An 8.3 kg drone lands several times a day on a charging plate. This leg serves the rear right corner and, turned by 180 degrees, the front left: 120 a year. Datum: aircraft centre, x right as seen from the front, y aft, z above the plate.

- Foot: a metal disc 2.5 mm thick at (125, 110), with an M8 stud 12 mm long pointing up. A plug stands on the stud, up to z = 22.5.
- Top: the underside of a 2 mm plate at z = 150. M4 bolts come down through it at (84.6, 79.6) and (93.6, 68.9) and reach 5 mm below it. A 6.1 mm hole at (91.4, 76.2) is free for locating.
- A 2.6 mm charging lead runs from the plug to the top and leaves toward the aircraft's centre, under the plate.
- The belly reaches x = 77 at y = 85, between z = 89 and 122.
- Above the belly the leg slides up through an opening in the hull that follows its lean. The opening measures 26.2 × 28.2 mm on the level, 0.6 mm more on each side than the leg's top.
- Hard landing: 122 N upward at the foot. A parachute landing at 5 m/s may break the leg.
- Rain must drain.

The lead has to run inside, so the leg is a hollow box. Sintered PA12 makes the bent hollow shape in one piece, and the powder leaves through the bores at both ends. The leg is built lying on its side, so landing loads bend it along the layers and not across them.

It stands upright to a knee at z = 58, then leans in to the plate, which keeps it clear of the belly. The section grows from 19 × 18 mm at the foot to 25 × 27 mm at the top, with 2 mm walls. Where the hollow starts to close, at z = 126, the foot lies 39 mm to the side: 122 N × 39 mm = 4.8 N m, or about 6 MPa.

Both ends are solid round their threaded inserts. Inside, a 10 mm funnel guides the lead into a 5.5 mm way through the solid top, and a notch lets it out under the plate. A small cone finds the locating hole. A 3 mm drain lies just above the stud.

The part in FreeCAD (millimetres):

```python
"""Leg A."""

import math
import FreeCAD as App
import Part
from FreeCAD import Vector

INSERT_LENGTH = {2: 3, 2.5: 4, 3: 4, 4: 8, 8: 12}
TIP_ROOM = {2.5: 2, 3: 3, 4: 2}  # behind an insert, for the screw's tip
SHEET = 2
DRAIN_D = 3
TRACK, WHEELBASE = 600, 500
SWEEP = math.degrees(math.atan2(WHEELBASE, TRACK))
HEADINGS = {"front left": 180 + SWEEP, "front right": -SWEEP, "rear right": SWEEP, "rear left": 180 - SWEEP}
ROOT_Z = 167
BLOCK_H = 30
HIP_X = 114
OUTER_BOLTS = [(116, -7), (116, 7)]
BLOCK_Z = ROOT_Z - BLOCK_H / 2
LOWER_Z = BLOCK_Z - SHEET
FOOT_T = 2.5
FOOT_STUD = (8, 12)
ANKLE, KNEE = (125, 110, FOOT_T, 19, 18), (125, 110, 58, 22, 20)
HIP = (HIP_X * math.cos(math.radians(SWEEP)), HIP_X * math.sin(math.radians(SWEEP)), LOWER_Z, 25, 27)
LEG_R, LEG_WALL, LEG_SOLID, LEG_FUNNEL = 3, 2, (20, 14), 10  # LEG_SOLID: the height above the charging plate up to which the foot end is solid, and the solid length at the top
LEG_WAY, LEG_WAY_XS, LEG_NOTCH = 5.5, (115, 109), (3.2, 5)  # the charge lead's way to the top, along the arm, and out under the lower plate
LEG_PILOT_X, LEG_PILOT = 119, (5.8, 3.8, 1.6)  # a cone that enters the lower plate


def between(a, b, share):
    return a + (b - a) * share


def on_arms(points):
    """Points of one arm, repeated on all four, in the aircraft's x and y."""
    turned = [App.Rotation(Vector(0, 0, 1), heading).multVec(Vector(x, y, 0)) for heading in HEADINGS.values() for x, y in points]
    return [(p.x, p.y) for p in turned]


def insert_holes(places, thread):
    """Holes for heat-set inserts, down from each place."""
    depth = INSERT_LENGTH[thread] + TIP_ROOM[thread]
    return [Part.makeCylinder((thread + 1) / 2, depth, place, Vector(0, 0, -1)) for place in places]


def leg_section(level, hand, inset=0.0):
    x, y, z, width, depth = level
    r = max(LEG_R - inset, 1)
    u, v = width / 2 - inset - r, depth / 2 - inset - r
    corners = [(u, v, 0), (-u, v, 90), (-u, -v, 180), (u, -v, 270)]
    arcs = [Part.makeCircle(r, Vector(hand * x + dx, y + dy, z), Vector(0, 0, 1), start, start + 90) for dx, dy, start in corners]
    edges = []
    for arc, following in zip(arcs, arcs[1:] + arcs[:1]):
        edges += [arc, Part.makeLine(arc.valueAt(arc.LastParameter), following.valueAt(following.FirstParameter))]
    return Part.Wire(edges)


def level_between(a, b, z):
    return [between(u, v, (z - a[2]) / (b[2] - a[2])) for u, v in zip(a, b)]


def leg_way():
    """Levels of the charge lead's way through the leg's solid top."""
    return [(*on_arms([(x, 0)])[2], z, LEG_WAY + 2, LEG_WAY + 2) for x, z in zip(LEG_WAY_XS, (LOWER_Z - LEG_SOLID[1], LOWER_Z))]


hand = 1

top = App.Placement(Vector(0, 0, LOWER_Z), App.Rotation(Vector(0, 0, 1), HEADINGS["rear right" if hand > 0 else "rear left"]))
hollow = level_between(ANKLE, KNEE, LEG_SOLID[0]), KNEE, level_between(KNEE, HIP, LOWER_Z - LEG_SOLID[1] - LEG_FUNNEL)

part = Part.makeLoft([leg_section(level, hand) for level in (ANKLE, KNEE, HIP)], True, True)
part = part.cut(Part.makeLoft([leg_section(level, hand, LEG_WALL) for level in hollow] + [leg_section(level, hand, 1) for level in leg_way()], True, True))

stud = Part.makeCylinder((FOOT_STUD[0] + 1) / 2, LEG_SOLID[0], Vector(hand * ANKLE[0], ANKLE[1], FOOT_T))  # for the foot's insert
part = part.cut(stud)

drain = Part.makeCylinder(DRAIN_D / 2, ANKLE[4], Vector(hand * ANKLE[0], ANKLE[1], FOOT_T + FOOT_STUD[1] + DRAIN_D / 2 + 0.5), Vector(0, -1, 0))
part = part.cut(drain)

notch = Part.makeBox(HIP[3], LEG_NOTCH[0], LEG_NOTCH[1], Vector(LEG_WAY_XS[1] - HIP[3], -LEG_NOTCH[0] / 2, -LEG_NOTCH[1]))
part = part.cut(notch.transformed(top.toMatrix()))

pilot = Part.makeCone(LEG_PILOT[0] / 2, LEG_PILOT[1] / 2, LEG_PILOT[2], top.multVec(Vector(LEG_PILOT_X, 0, 0)))
part = part.fuse(pilot).removeSplitter()

for hole in insert_holes([top.multVec(Vector(x, y, 0)) for x, y in OUTER_BOLTS], 4):
    part = part.cut(hole)

result = part
Part.show(result)
```
